A release coil of 1130 turns of 0.53 mm wire sits in a steel can of 31 mm bore, and a Ø16 steel plunger slides through its middle. The bobbin carries the winding, guides the plunger and holds two brass tabs, to which the wire's ends are soldered. It lies between an insulating washer, the datum, and the shoulder of the fixed pole 66 mm above; the pole's Ø16 nose reaches 25 mm down into the bobbin's bore.

The tabs, 6.3 x 0.8 mm, stand on edge 5 mm to each side of the middle, centred 3.35 mm above the washer. They leave through a window in the can and reach in to 9.5 mm from the axis. Opposite them a Ø2.5 pin comes through the can at the same height, to 11.5 mm from the axis, and must stop the bobbin from turning. The coil takes 4 A for 50 ms at a time. 1200 bobbins are needed a year.

Soldering heat reaches the flange through the tabs, and a thermoplastic could soften there. Phenolic laminate does not melt, so I turn the bobbin from rod.

The wire needs room: 1130 turns are 249 mm² of copper. A tube wall of 1 mm, from Ø16.2 to Ø18.2, leaves a winding space 58 mm long inside flanges of Ø30.8. Wound to Ø30.6 that is 360 mm², filled to 69%, and that is too tight. Over its enamel the wire is about 0.57 mm: at 101 turns to a layer it takes 12 layers, 6.8 mm deep where the turns cross, and the space is only 6.2 mm deep. Taking the missing 0.6 mm from the tube would leave it a wall of only 0.4 mm. So I ask the winding's designer for 0.50 mm wire, about 0.54 mm over its enamel: 11 layers of up to 107 turns are 5.9 mm deep, and fit this space. With the coil's 24 ohm series resistor on 125 V, that costs less than 3% of the current. The bore gives the plunger 0.1 mm a side.

The two flanges differ. The upper one only retains the wire and is 1.5 mm thick. The lower one is 6.5 mm, just over the tabs' width, and two sawn slits of 0.8 mm take the tabs. The winding's varnish glues them in, as the slits alone would not hold them when a receptacle is pulled off. A blind Ø2.5 hole, drilled in from the opposite side to 11 mm from the axis, takes the pin and keeps the tabs in the middle of their window.

CAD program (build123d, mm):

```python
"""Coil bobbin."""

import math
from functools import cache
from build123d import *

SIDES = (-1, 1)
RIGHT = (1, 0, 0)
BACK = (0, 1, 0)
FRONT = (0, -1, 0)
UP = (0, 0, 1)
BOBBIN_PIN_D = 2.5
BOBBIN_PIN_L = 6
COIL_D = 35
COIL_BORE = 31
CORE_D = 16
BOBBIN_Z = (-73, -7)
WINDING_Z = (-66.5, -8.5)
WINDING_BORE = 18.2
TAB_W, TAB_T, COIL_TAB_X, COIL_TAB_Y = 6.3, 0.8, 5, (-25.5, -9.5)  # tabs to IEC 61210
COIL_TAB_Z = WINDING_Z[0] - TAB_W / 2
LOW = (Align.CENTER, Align.CENTER, Align.MIN)


def outline(corners):
    """A face through corners (u, v) or (u, v, radius)."""
    edges, ends = [], []
    for before, here, after in zip([corners[-1], *corners], corners, [*corners[1:], corners[0]]):
        p = Vector(*here[:2])
        if len(here) < 3:
            ends.append((p, p))
            continue
        a, b = (Vector(*before[:2]) - p).normalized(), (Vector(*after[:2]) - p).normalized()
        half = math.acos(a.dot(b)) / 2
        ends.append((p + a * (here[2] / math.tan(half)), p + b * (here[2] / math.tan(half))))
        edges.append(Edge.make_three_point_arc(ends[-1][0], p + (a + b).normalized() * (here[2] / math.sin(half) - here[2]), ends[-1][1]))
    edges += [Edge.make_line(a[1], b[0]) for a, b in zip(ends, [*ends[1:], ends[0]]) if (a[1] - b[0]).length > 1e-6]
    face = Face(Wire(edges))
    return face if face.normal_at().Z > 0 else -face


def block(x0, x1, y0, y1, z0, z1, mode=Mode.ADD):
    with Locations(((x0 + x1) / 2, (y0 + y1) / 2, (z0 + z1) / 2)):
        Box(abs(x1 - x0), abs(y1 - y0), abs(z1 - z0), mode=mode)


def drill(points, way, d, depth, mode=Mode.SUBTRACT):
    with Locations(*[facing(p, way) for p in points]):
        Cylinder(d / 2, depth, align=LOW, mode=mode)


def turned(corners, mode=Mode.ADD):
    """Revolves corners (r, z) or (r, z, radius) about z."""
    revolve(Plane.XZ * outline(corners), Axis.Z, mode=mode)


def recess(d, start, end):
    """A groove round z, down to that diameter."""
    turned([(d / 2, start), (d, start), (d, end), (d / 2, end)], Mode.SUBTRACT)


def facing(point, way):
    """A place whose z points that way."""
    return Location(Plane(origin=point, x_dir=RIGHT if way[0] == 0 else BACK if way[1] == 0 else UP, z_dir=way))


@cache
def make_coil_bobbin():
    """The plunger slides in its bore; two slits in its thick flange hold the tabs, and a pin through the can keeps them in the middle of their window.
    The washer's face is z = -73, and the tabs point to -y."""
    (low, top), bore, rim = BOBBIN_Z, CORE_D / 2 + 0.1, COIL_BORE / 2 - 0.1
    with BuildPart() as bobbin:
        turned([(bore, low), (rim, low), (rim, top), (bore, top)])
        recess(WINDING_BORE, *WINDING_Z)
        for s in SIDES:
            block(s * COIL_TAB_X - TAB_T / 2, s * COIL_TAB_X + TAB_T / 2, *COIL_TAB_Y, low, WINDING_Z[0], Mode.SUBTRACT)
        drill([(0, COIL_D / 2, COIL_TAB_Z)], FRONT, BOBBIN_PIN_D, BOBBIN_PIN_L + 0.5)
    return bobbin.part


result = make_coil_bobbin()
```
